Two side plates of a small landing gear frame need to be held parallel, with their inner faces 26 mm apart. Three identical posts do this, so we need 1,200 a year.

Each plate has a round pocket for the post's end, 6 mm across and 1.6 mm deep from the inner face. An M3 × 8 countersunk screw comes through each plate from outside; its head is flush with the outer face, 4 mm from the inner one. The post also locates the plates against each other, so it should fit the pockets closely but go in by hand.

The plates are bolted to the airframe on their own, so the post mainly carries the pull of its screws. The unit is weighed in grams and used outdoors.

The pocket floors lie 26 + 2 × 1.6 = 29.2 mm apart, and that is the post's length. Its ends bottom in the pockets, so one turned length sets the gap and no shoulder is needed. The diameter is 5.94 mm, which leaves 0.06 mm in a 6 mm pocket, with 0.3 mm chamfers to find the way in.

An M3 × 8 screw passes 2.4 mm of plate and reaches 5.6 mm into the post. That is nearly two diameters of thread, enough for M3 in aluminium. I tap 7 mm deep in a 9.5 mm drilled hole, so the screw cannot run out of thread before its head seats. The middle stays solid.

The load is small and grams count, so it is 6061-T6 bar, turned and tapped from both ends.

The part in CadQuery (millimetres):

```python
"""Spacer."""

from math import radians, tan
import cadquery as cq

GAP = 26
LEAD_IN = 0.3
POST_D = 6
POST_PLAY = 0.06
POST_SEAT = 1.6  # pilot for the spacers
POST_THREAD = 7
POST_DRILL = 9.5
M3 = 3
M3_DRILL = 2.5
POST_L = GAP + 2 * POST_SEAT


def drill_point(d):
    """The length of a 118 degree drill's point."""
    return d / 2 / tan(radians(59))


def section(points):
    """The half section of a turned piece, from (radius, height) points."""
    return cq.Workplane("XZ").polyline(points).close()


def post_points():
    r, end = (POST_D - POST_PLAY) / 2, POST_L / 2
    half = [(0, end - POST_DRILL - drill_point(M3_DRILL)), (M3_DRILL / 2, end - POST_DRILL), (M3_DRILL / 2, end - POST_THREAD),
            (M3 / 2, end - POST_THREAD), (M3 / 2, end), (r - LEAD_IN, end), (r, end - LEAD_IN)]
    return half + [(x, -z) for x, z in reversed(half)]


spacer = section(post_points()).revolve(360, (0, 0, 0), (0, 1, 0))

result = spacer
```
